Filter sets are reached by pulling this cover off a microscope attachment by hand, at 5 to 15 N; closed, it keeps out dust and holds in stray light. With x rearward from the seam, y from the centre line and z up from the housing's underside, the housing is 132 mm wide at x 0, its rim falls forwards at 24° from z 18 with a 2 mm high lip out to y ±63.2, then runs level at z 2.5 from x -34.8 to the nose at x -43, and a top plate's underside starts at x 0, z 65.7. Bar magnets face forwards at x -23, y ±54, z 4.5 to 24.5, for steel strikers 6 x 10 x 1.5 mm; a 3 x 5 mm magnet must face a safety sensor at x 4, y 56.5, z 59; and a thumb must reach a toothed rim of 61.8 mm radius about x 21, z 47.5 to 53. It is wiped with ethanol, and 200 are needed a year.

A bowed shell with pads and lugs inside would need a costly mould, which 200 a year do not repay. It is printed in PA12 with 1.8 mm walls and painted.

The front is scooped, so at mid-height the toothed rim stands about 3 mm out of a slot 58 x 7.5 mm. A round relief inside leaves 0.8 mm to the teeth. Two pads hold the strikers at x -24.5, where they touch the magnets. The shell itself stays 0.25 mm off the rim, so the magnets and not the edges decide the seating.

The magnets sit low, and a pull at the top could tip the cover. A lip 56 mm wide and 1.2 mm thick therefore reaches 3.5 mm under the top plate. A lug at z 63 holds the safety magnet about 6 mm from its sensor. Four shallow 9 mm recesses on the nose take the channel labels.

CAD program (CadQuery, mm):

```python
"""Front cover."""

from math import cos, radians, tan
import cadquery as cq

SHEET, HEIGHT = 2.28, 68
WALL_TOP = HEIGHT - SHEET
SEAM_X = 97
NOSE_X = -43
FRONT_W, REAR_W = 132, 108
SIDE_R = (SEAM_X**2 + ((FRONT_W - REAR_W) / 2) ** 2) / (FRONT_W - REAR_W)
NOSE_R = 125
CORNER_R = 30
TURRET_X = 21
FLOOR = 2.5
WELL_R = 63
RIM_Z = 18
RIM_ANGLE = 24
RIM_R = 2
POST = (4, 3, 20)
POST_AT = (-21, 54)
DISC_TOP = 53
RING_Z = 47.5
MAGNET = (3, 5)
COVER_T, COVER_GAP = 1.8, 0.25
SCOOP = [(-27, HEIGHT), (-37.5, 51), (NOSE_X - 2, 41)]
LABEL_D, LABEL_DEPTH, LABEL_Z, LABEL_ANGLE = 9, 0.3, 22, 8
THUMB_SLOT, STRIKER, STRIKER_Y, STRIKER_Z = (58, 7.5), (6, 10), 52.5, 19.5
COVER_LIP = (3.5, 56, 1.2)
INTERLOCK, INTERLOCK_LUG = (4, 56.5, 63), (7, 6, 8)  # x and y of the Hall switch, height of the cover's magnet


def plan(inset, end):
    """Outline of housing and front cover: bowed sides, bowed nose, round corners."""
    return (
        cq.Sketch()
        .push([((NOSE_X - 1 + end) / 2, 0)])
        .rect(end - NOSE_X + 1, 2 * FRONT_W)
        .push([(0, SIDE_R - FRONT_W / 2)])
        .circle(SIDE_R - inset, mode="i")
        .push([(0, FRONT_W / 2 - SIDE_R)])
        .circle(SIDE_R - inset, mode="i")
        .push([(NOSE_X + NOSE_R, 0)])
        .circle(NOSE_R - inset, mode="i")
        .reset()
        .vertices("<X")
        .fillet(CORNER_R - inset)
        .reset()
    )


def above_rim(edge_x, lift, radius):
    """All that lies ahead of the wall's front edge and `lift` above the rim's slope."""
    on_slope = lambda x: (x, RIM_Z + x * tan(radians(RIM_ANGLE)) + lift / cos(radians(RIM_ANGLE)))
    return (
        cq.Workplane("XZ", origin=(0, FRONT_W, 0))
        .polyline([on_slope(NOSE_X - 9), on_slope(edge_x), (edge_x, HEIGHT + 9), (NOSE_X - 9, HEIGHT + 9)])
        .close()
        .extrude(2 * FRONT_W)
        .edges("|Y")
        .edges(">X")
        .edges("<Z")
        .fillet(radius)
    )


def cover_form(inset):
    scoop = [(x + 0.8 * inset, z - 0.6 * inset) for x, z in SCOOP]
    side = (
        cq.Workplane("XZ", origin=(0, FRONT_W, 0))
        .moveTo(*scoop[0])
        .threePointArc(scoop[1], scoop[2])
        .lineTo(scoop[2][0], 0)
        .lineTo(1, 0)
        .lineTo(1, scoop[0][1])
        .close()
        .extrude(2 * FRONT_W)
    )
    form = cq.Workplane().placeSketch(plan(inset, -COVER_GAP)).extrude(HEIGHT - inset).intersect(side)
    if not inset:
        scoop_face = cq.selectors.NearestToPointSelector((SCOOP[1][0], 0, SCOOP[1][1]))
        form = form.faces(scoop_face).edges().fillet(3)
    return form


STRIKER_T = 1.52
STRIKER_X = POST_AT[0] - POST[0] / 2 - STRIKER_T

cover = cover_form(0).cut(cover_form(COVER_T))

# pads for the strikers
pads = (
    cq.Workplane(origin=(STRIKER_X + NOSE_X, 0, STRIKER_Z))
    .pushPoints([(0, STRIKER_Y), (0, -STRIKER_Y)])
    .box(-NOSE_X, *STRIKER, centered=(False, True, True))
    .intersect(cover_form(COVER_T / 2))
)
cover = cover.union(pads).intersect(above_rim(-COVER_GAP, COVER_GAP, RIM_R))

# a lip under the top plate keeps the cover from tipping off its magnets
(reach, wide, thick), top = COVER_LIP, WALL_TOP - COVER_GAP
lip = (
    cq.Workplane("XZ", origin=(0, wide / 2, 0))
    .polyline(
        [
            (-reach, top - thick),
            (reach, top - thick),
            (reach, top - thick / 3),
            (reach - 1, top),
            (-COVER_GAP, top),
            (-COVER_GAP, HEIGHT - COVER_T / 2),
            (-reach, HEIGHT - COVER_T / 2),
        ]
    )
    .close()
    .extrude(wide)
)
lug = cq.Workplane(origin=(-COVER_GAP - INTERLOCK_LUG[0], *INTERLOCK[1:])).box(
    *INTERLOCK_LUG, centered=(False, True, True)
)
magnet = (
    cq.Workplane("YZ", origin=(-COVER_GAP, *INTERLOCK[1:]))
    .circle((MAGNET[0] + 0.2) / 2)
    .extrude(-MAGNET[1])
)
cover = cover.union(lip).union(lug).cut(magnet)

below = cq.Workplane(origin=(0, 0, FLOOR + COVER_GAP - 50)).box(
    4 * FRONT_W, 4 * FRONT_W, 50, centered=(True, True, False)
)
thumb_slot = (
    cq.Workplane(origin=(NOSE_X, 0, (RING_Z + DISC_TOP) / 2))
    .box(SCOOP[0][0] - NOSE_X, *THUMB_SLOT, centered=(False, True, True))
    .edges("|X")
    .fillet(2.5)
)
disc = cq.Workplane(origin=(TURRET_X, 0, (RING_Z + DISC_TOP) / 2)).cylinder(THUMB_SLOT[1] - 0.5, WELL_R - 0.4)
cover = cover.cut(below).cut(thumb_slot).cut(disc)

label = cq.Workplane("YZ", origin=(NOSE_X, 0, LABEL_Z)).circle(LABEL_D / 2).extrude(LABEL_DEPTH)
for k in (-1.5, -0.5, 0.5, 1.5):  # recesses for the four channel labels
    cover = cover.cut(label.rotate((NOSE_X + NOSE_R, 0, 0), (NOSE_X + NOSE_R, 0, 1), k * LABEL_ANGLE))

result = cover
```
